This piece closes the face of a toy-sized wheel and takes the head of the one screw that holds the wheel on its motor.

Datum: the floor of the hub's round recess. The recess is 29.4 across at the floor, 29.7 near its mouth, and 7.5 deep to the wheel's face. Nothing may stand out past that face. The screw is a 2.2 x 25 tapping screw with a head 4.2 across and 1.8 high. It runs down the axle into the motor's plastic shaft, whose end lies 16.5 below the datum and has a pilot 8 deep. I want at least 5 mm of the screw in it, point included.

The cap is seen from the side of the car, so it should look like a wheel centre. Classroom use; 2,000 a year.

The screw's length sets the one critical height. A seat 2.5 above the recess floor puts 25 − 2.5 − 16.5 = 6 mm of the screw into the shaft, with 2 mm of pilot to spare.

The cap is a shallow black ABS cup, 29.2 across and 7.2 deep. That leaves 0.1 round its foot and keeps the rim 0.3 inside the wheel's face. Its flat 1.5 floor lies on the hub and spreads the clamping force, and a central boss surrounds the screw's head.

Five raised spokes and ten short ribs give it the look of a wheel. Each spoke has a window right through. Without it the block would be up to 9 mm wide and would sink in the mould; with it the side walls are about 1.2 to 1.5 at the base. Everything is drafted along the axle, so one half of the mould forms the detail and the other is flat.

The part in CadQuery (millimetres):

```python
"""Hub cap."""

import math
import cadquery as cq

M2_HOLE = 2.4
CAP_R, CAP_H, CAP_WALL, CAP_WINDOWS = 14.6, 7.2, 1.5, 5
CAP_WINDOW = [(5.4, -1.3), (9.4, -2.6), (9.4, 2.6), (5.4, 1.3)]
CAP_FRAME = [(2.6, -1.5), (10, -4.5), (11.6, -2.3), (11.6, 2.3), (10, 4.5), (2.6, 1.5)]
CAP_SEAT, CAP_RIB, CAP_RIB_ANGLE = 2.5, 1.2, 20
DRAFT = 1


def level(z):
    return cq.Workplane("XY", origin=(0, 0, z))


def cone(r, z0, z1):
    """A drafted round, of radius r at z0 and narrower at z1."""
    height = abs(z1 - z0)
    slim = r - height * math.tan(math.radians(DRAFT))
    way = cq.Vector(0, 0, 1 if z1 > z0 else -1)
    return cq.Workplane(obj=cq.Solid.makeCone(r, slim, height, cq.Vector(0, 0, z0), way))


inside = CAP_R - CAP_WALL
cap = (
    cq.Workplane("XZ")
    .polyline([(0, 0), (CAP_R, 0), (CAP_R - 0.12, CAP_H - 0.4), (CAP_R - 0.5, CAP_H), (inside - 0.1, CAP_H), (inside - 0.6, CAP_WALL), (0, CAP_WALL)])
    .close()
    .revolve(360, (0, 0), (0, 1))
)

frame = level(CAP_WALL).polyline(CAP_FRAME).close().extrude(CAP_H - CAP_WALL - 1.4, taper=2 * DRAFT)
for k in range(CAP_WINDOWS):
    cap = cap.union(frame.rotate((0, 0, 0), (0, 0, 1), k * 360 / CAP_WINDOWS))

for way in (1, -1):
    ribs = (
        level(CAP_WALL)
        .polarArray(CAP_R - 2.9, way * CAP_RIB_ANGLE, 360, CAP_WINDOWS)
        .rect(4, CAP_RIB + 0.2)
        .extrude(CAP_H - CAP_WALL - 0.8, taper=DRAFT)
    )
    cap = cap.union(ribs)

cap = cap.union(cone(3.9, CAP_WALL, CAP_H - 2))

# the windows widen upwards and keep their sharp corners
sill = cq.Wire.makePolygon([cq.Vector(x, y, 0) for x, y in CAP_WINDOW], close=True)
head = sill.offset2D(CAP_H * math.tan(math.radians(3 * DRAFT)), "intersection")[0]
head = head.moved(cq.Location(cq.Vector(0, 0, CAP_H)))
window = cq.Workplane(obj=cq.Solid.makeLoft([sill, head], True))
for k in range(CAP_WINDOWS):
    cap = cap.cut(window.rotate((0, 0, 0), (0, 0, 1), k * 360 / CAP_WINDOWS))

cap = cap.cut(cone(2.4, CAP_H, CAP_SEAT))
cap = cap.cut(cone(M2_HOLE / 2 + 0.05, CAP_SEAT, 0))

result = cap
```
